This part is the robot's tool face. It also closes the last housing and carries a circuit board on its inner side.

Requirements, measured from the tool face toward the arm:
- Tool side to ISO 9409-1-50-4-M6: four M6 on Ø50, recess Ø31.5 H7, pin hole Ø6 H7 on the same circle, rim Ø63.
- Housing: its end stands at 7 mm. Inside, a bore of Ø70 runs to 23 mm, where a ledge narrows it to Ø68. Four radial M3 screws come through its wall at 16 mm, in line with the M6 holes.
- Board: Ø56 × 1.6, held by two M3 on Ø48, with soldered legs underneath. Parts up to 5 mm high stand on top, and the room above the ledge is 11 mm high.
- Load: 5 kg, 36 N m peak. The joint to the housing must keep out dust and splashes.
- 1,000 are needed a year.

The standard fixes the tool side; the work is in fitting threads, seal and board into 23 mm of length. I turn the flange from 6061-T6 bar so that recess and plug share one axis, then drill, tap and ream it.

- The plug is Ø69.97, 16 mm long, and stops against the ledge.
- A groove 2 mm wide and Ø67.6 at its floor squeezes a 1.5 mm O-ring by 20%. It lies on the arm's side of the radial screws, so water that gets in at their holes stays outside the seal.
- The M6 threads are 9.6 mm deep, 1.6 diameters. The radial M3 are 5.5 mm deep, and their drill points stay about 2 mm from the M6 holes.
- The board sits in a Ø57.5 pocket, 3 mm deep. A Ø41 well 4 mm deeper clears its soldered legs and leaves a 10 mm floor.

The part in CadQuery (millimetres):

```python
"""Tool flange. z runs toward the arm, and the tool face lies at z = -41."""

import math
import cadquery as cq

PLAY = 0.03  # comes off each pilot
O_RING_SQUEEZE = 0.2
LEAD_IN = 0.5
EDGE_BREAK = 0.3  # on cut edges that a hand meets
TOOL_L, TOOL_BOSS = 34, 7
TOOL_BORE = 70
TOOL_PLUG = 16
TOOL_O_RING, TOOL_GROOVE = (67, 1.5), (-22, -20)  # inboard of the radial screws
TOOL_SCREW_Z = -25
ISO_RIM, ISO_PCD, ISO_RECESS, ISO_PIN = 63, 50, 31.5, 6
TOOL_BOARD_D, TOOL_BOARD_PCD, TOOL_WELL, TOOL_SINK = 56, 48, 41, 3
PITCH = {2: 0.4, 2.5: 0.45, 3: 0.5, 4: 0.7, 5: 0.8, 6: 1, 8: 1.25}


def polar(radius, angle, z=0.0):
    return radius * math.cos(math.radians(angle)), radius * math.sin(math.radians(angle)), z


def spaced(count, start=0.0):
    return [start + 360 * k / count for k in range(count)]


def chamfered(corners):
    """Corners (diameter, z) or (diameter, z, chamfer) of a closed half section, as points (radius, z)."""
    points = [cq.Vector(c[0] / 2, c[1]) for c in corners]
    out = []
    for k, (corner, point) in enumerate(zip(corners, points)):
        near = (points[k - 1], points[(k + 1) % len(points)])
        out += [point + (other - point).normalized() * corner[2] for other in near] if len(corner) > 2 else [point]
    return [(p.x, p.y) for p in out]


def revolved(corners):
    return cq.Workplane("XZ").polyline(chamfered(corners)).close().revolve(360, (0, 0, 0), (0, 1, 0))


def drill_depth(d, depth):
    return depth + 3 * PITCH[d]


def tapped(d, depth):
    """A blind tapped hole down from z = 0: the thread, the drilled run-out and the drill's point."""
    core, end = d - PITCH[d], drill_depth(d, depth)
    return revolved([(0, 0), (d, 0), (d, -depth), (core, -depth), (core, -end), (0, -end - 0.3 * core)])


def radial(tool, angle, radius, z):
    """The tool set on a round wall, its z pointing outward."""
    return tool.rotate((0, 0, 0), (0, 1, 0), 90).translate((radius, 0, z)).rotate((0, 0, 0), (0, 0, 1), angle)


TOOL_FACE = -TOOL_L - TOOL_BOSS
TOOL_DECK = TOOL_PLUG - TOOL_L
TOOL_BOARD_Z = TOOL_DECK - TOOL_SINK


def tool_flange_section():
    plug, groove, (low, high) = TOOL_BORE - PLAY, TOOL_BORE - 2 * TOOL_O_RING[1] * (1 - O_RING_SQUEEZE), TOOL_GROOVE
    return [(0, TOOL_FACE + 6), (ISO_RECESS, TOOL_FACE + 6), (ISO_RECESS, TOOL_FACE, LEAD_IN), (ISO_RIM, TOOL_FACE, LEAD_IN), (ISO_RIM, -TOOL_L),
            (plug, -TOOL_L, EDGE_BREAK), (plug, low), (groove, low), (groove, high), (plug, high),
            (plug, TOOL_DECK, 0.3), (TOOL_BOARD_D + 1.5, TOOL_DECK, LEAD_IN), (TOOL_BOARD_D + 1.5, TOOL_BOARD_Z),
            (TOOL_WELL, TOOL_BOARD_Z), (TOOL_WELL, TOOL_BOARD_Z - 4), (0, TOOL_BOARD_Z - 4)]


flange = revolved(tool_flange_section())

iso_screw = tapped(6, 9.6).rotate((0, 0, 0), (1, 0, 0), 180)
for angle in spaced(4, 45):
    flange = flange.cut(iso_screw.translate(polar(ISO_PCD / 2, angle, TOOL_FACE)))
flange = flange.cut(cq.Workplane("XY", origin=(ISO_PCD / 2, 0, TOOL_FACE)).circle(ISO_PIN / 2).extrude(7))

for angle in spaced(4, 45):
    flange = flange.cut(radial(tapped(3, 5.5), angle, TOOL_BORE / 2, TOOL_SCREW_Z))

for angle in spaced(2):
    flange = flange.cut(tapped(3, 6).translate(polar(TOOL_BOARD_PCD / 2, angle, TOOL_BOARD_Z)))

result = flange
```
